Flat rubber gaskets, 3 mm thick and 70 x 31 mm, seal three ports of a vacuum chamber; each has a 20 mm port in the middle and a screw of up to 5 mm at 22 mm on either side. Overtightening would crush the rubber, so a hard stop round each screw must limit the squeeze to between 15 and 30%. The screws may pull with 3 kN, and the joint is damp. The shop keeps sheet of 1.2, 1.5, 2.3, 3.0 and 3.4 mm, and has offcuts of each. Six stops go into each machine, 12,000 a year.

The squeeze fixes the thickness between 2.1 and 2.55 mm. The shop's 2.28 mm sheet of 304 stainless falls inside, and stands the damp: the gasket goes from 3 to 2.28 mm, a squeeze of 24%. A washer cut from offcuts therefore needs no machining to height, and the sheet's own tolerance is close enough.

The ring is 12 mm across with a 5.5 mm hole, which clears the screw. Its face of 89 mm² takes 3 kN at 34 MPa, far below the yield of 304 stainless. With a 6 mm radius it leaves 6 mm of rubber toward the port and 7 mm toward the gasket's end.

It is laser-cut and tumbled. A burr would hold the joint open and could cut the rubber.

The part in CadQuery (millimetres):

```python
"""Port spacer."""

import cadquery as cq

JOINT_SET = 2.28
SPACER_D = 12
SPACER_HOLE = 5.5

d = SPACER_D
bore = SPACER_HOLE
height = JOINT_SET

result = cq.Workplane("XY").circle(d / 2).circle(bore / 2).extrude(height)
```
